A 20.5 kg battery slides into a mower from the rear. A spring plunger on the pack must drop into something on the floor, so that the pack can't slide out on a 20 degree slope while the hatch is open.

- The floor is a 2 mm mild steel sheet; its upper face is the datum.
- The pack's underside runs 8 mm above it.
- The plunger's pin is 6 mm across. It reaches down to 2 mm above the floor, with full diameter down to 3 mm.
- The pack can lie 0.5 mm to either side between its rails.
- The rear wall stands 17 mm behind the pin's axis.
- Nothing may stand up in the pack's way, and nothing may hang below the floor.
- One per machine, 200 a year.

On the slope the pack pulls with 20.5 x 9.81 x sin 20 = 69 N. The floor alone is too thin and too low for the pin, so I weld a small plate onto it.

At 6 mm thick it leaves 2 mm under the passing pack, and the pin enters by 4 mm, 3 mm of that at full diameter. The pressure is 69 / (6 x 3) = 4 MPa, so mild steel is ample, and it welds straight to the floor.

The hole is a slot, 12 mm across the machine and 7.5 mm along it. Crosswise the pin can lie 2.25 mm to either side before the slot's round ends eat into its play lengthwise, which takes the pack's 0.5 mm and leaves 1.75 mm for the welder. Lengthwise it has about 0.8 mm each way, so the pin drops in easily and the pack still hardly moves.

The outline is 40 x 22 mm and ends 6 mm short of the rear wall. Laser cutting gives outline and slot in one step.

The model, in FreeCAD:

```python
"""Lock block."""

import FreeCAD as App
import Part
from FreeCAD import Vector

ARM_T = 6


def block(length, width, z0, z1, r):
    box = Part.makeBox(length, width, z1 - z0, Vector(-length / 2, -width / 2, z0))
    uprights = [e for e in box.Edges if abs(e.Vertexes[0].Z - e.Vertexes[1].Z) > 1e-6]
    return box.makeFillet(r, uprights)


def oval(length, width, z0, z1):
    r = width / 2
    x = length / 2 - r
    outline = Part.Wire([
        Part.LineSegment(Vector(-x, -r, z0), Vector(x, -r, z0)).toShape(),
        Part.Arc(Vector(x, -r, z0), Vector(x + r, 0, z0), Vector(x, r, z0)).toShape(),
        Part.LineSegment(Vector(x, r, z0), Vector(-x, r, z0)).toShape(),
        Part.Arc(Vector(-x, r, z0), Vector(-x - r, 0, z0), Vector(-x, -r, z0)).toShape(),
    ])
    return Part.Face(outline).extrude(Vector(0, 0, z1 - z0))


lock = block(40, 22, 0, ARM_T, r=3)
lock = lock.cut(oval(12, 7.5, 0, ARM_T))  # takes the pin wherever the pack lies between its rails

result = lock
Part.show(result)
```
